- Horizontal tail fin of a model submarine, one each side; it also carries one end of the stern plane's hinge.
- Datum: hull axis, x aft from the bow collar's front face, r outward.
- Tail cone: r 85 at x 472, falling straight to r 8 at x 588. Its pocket for this part runs from x 499.8 to 542.2, is 3.4 mm wide and reaches in to r 21.5.
- Hinge block, against the underside: x 673 to 683, r 58.6 to 84.6, with an M3 screw at r 72 and a 4.6 mm peg at r 81, both at x 678.
- A steering nozzle swings out to r 45 at x 603 and r 57 at x 626, and reaches back to x 666.
- The stern plane turns between the two fins, level with them: from x 668 aft, and out to r 58 at x 674.
- Stay inside r 131, where the pods end.
- Load: 6 N up or down at the hinge.
- Fresh water and handling knocks. Two are needed.

The hinge hangs well behind the cone, so the fin is a stiff flat plate: 3 mm aluminium sheet, cut by laser and sprayed. A 42 mm tab fills the cone's pocket, and a 14 mm hole in it lets the epoxy join through and lock the fin in.

The inner edge follows the cone, slopes outward, then runs aft at r 59, which leaves the swinging nozzle 2 mm and the stern plane 1 mm. The outer edge is a straight line from just behind the cone's shoulder to a tip at r 97, well inside the pods. At x 556, just behind its root on the cone, the plate is 42 mm wide. There 6 N at 122 mm gives 732/(42·3.04²/6) = 11 N/mm², little for this alloy.

At x 678 a 3.4 mm hole takes the hinge block's screw and a 5 mm hole its peg, so one screw is enough to keep the block from turning. With no countersinks, the same piece turns over for the other side.

CAD program (build123d, mm):

```python
"""Level fin. x runs aft as in the brief and y is r; the underside is z = 0, half the plate's thickness below the hull axis."""

from build123d import *

HULL_R = 85
METAL_T = 3.04
CONE_X = 460
CONE_SHOULDER = 12
TIP_X = 588
TIP_R = 8
CONE_SLOPE = (HULL_R - TIP_R) / (TIP_X - CONE_X - CONE_SHOULDER)
FIN_T, FIN_ROOT = METAL_T, (478, 550)
FIN_TAB = (500, 542)
FIN_TAB_R = 22
FIN_KEY = (517, 37)
FIN_KEY_D = 14
LEVEL_EDGE, LEVEL_TIP, LEVEL_HEEL_X, LEVEL_KNEES = 59, (706, 97), 695, ((556, 45), (615, 59))
PLANE_X = 678
BLOCK_SCREW_Y = 72
BLOCK_PEG_Y = 81
PEG_D = 4.6
CLEAR = {3: 3.4, 4: 4.5, 5: 5.5, 6: 6.6}


def cone_r(x):
    return HULL_R - (x - CONE_X - CONE_SHOULDER) * CONE_SLOPE


def outline(points, plane=Plane.XY):
    """A closed sketch through points; a third number rounds that corner."""
    with BuildSketch() as sketch:
        with BuildLine():
            Polyline(*[p[:2] for p in points], close=True)
        make_face()
        for u, v, *radius in points:
            if radius:
                fillet(sketch.vertices().sort_by_distance((u, v, 0))[0], radius[0])
    face = sketch.sketch_local.face()
    return plane * (face if face.normal_at().Z > 0 else -face)


def fin_root():
    """From the front of a fin along the cone, round its tab."""
    front, back = FIN_TAB
    return [(FIN_ROOT[0], cone_r(FIN_ROOT[0]) + 0.8), (FIN_ROOT[0], cone_r(FIN_ROOT[0])), (front, cone_r(front)), (front, FIN_TAB_R, 2),
            (back, FIN_TAB_R, 2), (back, cone_r(back)), (FIN_ROOT[1], cone_r(FIN_ROOT[1]))]


with BuildPart() as fin:
    extrude(outline([*fin_root(), (*LEVEL_KNEES[0], 14), (*LEVEL_KNEES[1], 40), (LEVEL_HEEL_X, LEVEL_EDGE, 2), (*LEVEL_TIP, 2)]), FIN_T)
    for place, d in (((PLANE_X, BLOCK_SCREW_Y), CLEAR[3]), ((PLANE_X, BLOCK_PEG_Y), PEG_D + 0.4), (FIN_KEY, FIN_KEY_D)):
        with Locations(place):
            Hole(d / 2)

result = fin.part
```
